The magnetic circuit of a small solenoid needs an iron path from the top of its core, outside the coil, to a plate at its foot. Measured down from the bobbin's top face, on which this part lies, the foot plate occupies 19.8 to 21.3 mm; it is 7.5 mm wide and its two ends are 19 mm apart. The bobbin is 17 mm across, and the core offers a pin 4 mm in diameter at the centre. Everything is moulded into a plastic strap 10.4 mm wide, 24.8 mm across and 2.7 mm high above the bobbin, which should cover the iron by about 1 mm. The solenoid pulls with some 4 N, and 200,000 are built each year.

Flux wants short iron and tight joints, and a U-shaped strip gives both in one piece. Low-carbon DC01 steel carries flux well, is cheap and bends easily; a progressive die blanks it and turns up the legs. Zinc plating protects it until it is moulded in.

The strip is 7.5 mm wide, like the foot plate, and 1.5 mm thick. Its two legs together offer 22.5 mm² of iron. They stand 19 mm apart inside, so the plate's ends touch them, and they run down 21.3 mm to cover the plate's full thickness.

The bends have a 1 mm inner radius. They begin 8.5 mm from the centre, exactly at the bobbin's rim, so the strip lies flat on it.

A 4 mm hole takes the core's pin, which is riveted over. Outside, the part measures 22 mm, and the strap covers its legs by 1.4 mm.

CAD program (CadQuery, mm):

```python
"""Yoke. z = 0 bears on the bobbin."""

import cadquery as cq

IRON_T, YOKE_W, YOKE_IN, YOKE_R, FLUX_Z, YOKE_Z, CORE_PIN = 1.5, 7.5, 9.5, 1, 3, 24.3, 4

leg = YOKE_Z - FLUX_Z
base = cq.Workplane("XY", origin=(0, 0, -leg))

inside = (
    base.box(YOKE_W, 2 * YOKE_IN, leg, centered=(True, True, False))
    .edges("|X and >Z")
    .fillet(YOKE_R)
)

yoke = (
    base.box(YOKE_W, 2 * (YOKE_IN + IRON_T), leg + IRON_T, centered=(True, True, False))
    .edges("|X and >Z")
    .fillet(YOKE_R + IRON_T)
    .cut(inside)
    .faces(">Z")
    .workplane(origin=(0, 0, IRON_T))
    .hole(CORE_PIN)
)

result = yoke
```
